Inside a robot's mast a depth camera looks forward and down through a window, to spot low things on the floor. It needs a holder. Datum: midway between the two threads of a steel lug inside the mast's front, on the lug's rear face; y toward the tail, z up.

- Lug: 64 wide, 20 high, with M4 threads at x ±22.5. The screws are driven from a service opening behind.
- Camera: 90 x 20 x 18, 60 g, with two M3 threads in its back at x ±22.5.
- The middle of the camera's back is at y -10.2, z 39.9. It looks 54.5° below the horizontal.
- The camera's front fits into the window with 0.5 mm of play each way. The window, not the holder, has to set its place.
- The mast's sides are at x ±78.5 and its back is 73 behind the lug.
- Sill shocks only. 300 a year.

With only 60 g to hold, a strip of 2 mm 5052 with one bend is stiff enough. It is laser cut, 64 wide like the lug.

One leg lies flat on the lug. The other leans forward by 54.5° from upright and lies flat on the camera's back, so the single bend sets the view's direction. The upper leg is about 22 mm long, which covers the camera's 20 mm height.

The window has to place the camera, so the holes for the lug's M4 screws are 5.5 mm. They let the bracket shift by 0.75 mm each way, more than the camera's play in its window. The fitter seats the camera first and then tightens. The two holes for the camera's M3 screws are 3.4 mm.

Both pairs of screws go in from the rear side, the lug's through the service opening.

CAD program (build123d, mm):

```python
"""Camera bracket. Holds the camera by its back. The origin is the robot's, on the floor between its drive wheels:
the brief's datum lies at (0, -450.5, 890), and the axes point the same ways"""

from build123d import *

GAP = 0.5  # round the mast, and round what is let into an opening
CLEAR = {3: 3.4, 4: 4.5, 5: 5.5, 6: 6.6, 8: 9}  # ISO 273 clearance holes
LENGTH = 920
SKIN = 1.5
IN_Y = LENGTH / 2 - SKIN
PAD_T = 6
TRAY_T = 2
MAST_T = 1.5
MAST_FRONT = GAP - IN_Y  # just inside the shell's nose
CHIN_Z, CHIN_OUT, CHIN_RISE = 904, 28, 20
CAMERA, CAMERA_SCREWS = (90, 20, 18), 45
CAMERA_LUG, CAMERA_LUG_Z = (64, 20), 890  # welded inside the mast's front, facing the door
SIDES = (-1, 1)  # the robot's right, its left
DOWN = (Align.CENTER, Align.CENTER, Align.MAX)


def strip(points, t, plane=Plane.XY, radius=None):
    """Section of a bent sheet: one face runs through the points and the metal lies to their left. The inside radius is t, if not given."""
    spots = [Vector(p) for p in points]
    ways = [(b - a).normalized() for a, b in zip(spots, spots[1:])]
    lefts = [Vector(-w.Y, w.X) for w in (ways[0], *ways, ways[-1])]
    other = [p + (a + b) * (t / (1 + a.dot(b))) for p, a, b in zip(spots, lefts, lefts[1:])]
    turns_left = [a.cross(b).Z > 0 for a, b in zip(ways, ways[1:])]
    with BuildSketch(plane) as section:
        with BuildLine():
            FilletPolyline(*spots, radius=[(radius or t) + t * left for left in turns_left])
            FilletPolyline(*other, radius=[(radius or t) + t * (not left) for left in turns_left])
            Line(spots[0], other[0])
            Line(spots[-1], other[-1])
        make_face()
    return section.sketch


def bore(plane, points, d, depth):
    """Holes into the part in hand, from a plane and against its normal."""
    with Locations(plane), Locations(*points):
        Cylinder(d / 2, depth, align=DOWN, mode=Mode.SUBTRACT)


CHIN = Plane((0, MAST_FRONT - CHIN_OUT / 2, CHIN_Z + CHIN_RISE / 2), (1, 0, 0), (0, -CHIN_RISE, -CHIN_OUT))
CAMERA_HOLES = [(s * CAMERA_SCREWS / 2, 0) for s in SIDES]
CAMERA_BACK = CHIN.offset(-MAST_T - CAMERA[2])
CAMERA_SEAT = Plane((0, MAST_FRONT + MAST_T + PAD_T, CAMERA_LUG_Z), (-1, 0, 0), (0, 1, 0))

seat, top = CAMERA_SEAT.origin.Y, CAMERA_BACK.from_local_coords((0, CAMERA[1] / 2))
knee = top.Z - (seat - top.Y) * CHIN_RISE / CHIN_OUT
with BuildPart() as bracket:
    extrude(strip([(top.Y, top.Z), (seat, knee), (seat, CAMERA_LUG_Z - CAMERA_LUG[1] / 2)], TRAY_T, Plane.YZ), amount=CAMERA_LUG[0] / 2, both=True)
    bore(CAMERA_BACK, CAMERA_HOLES, CLEAR[3], TRAY_T)
    bore(CAMERA_SEAT.offset(TRAY_T), CAMERA_HOLES, CLEAR[5], TRAY_T)  # wide, so that the window places the camera

result = bracket.part
```
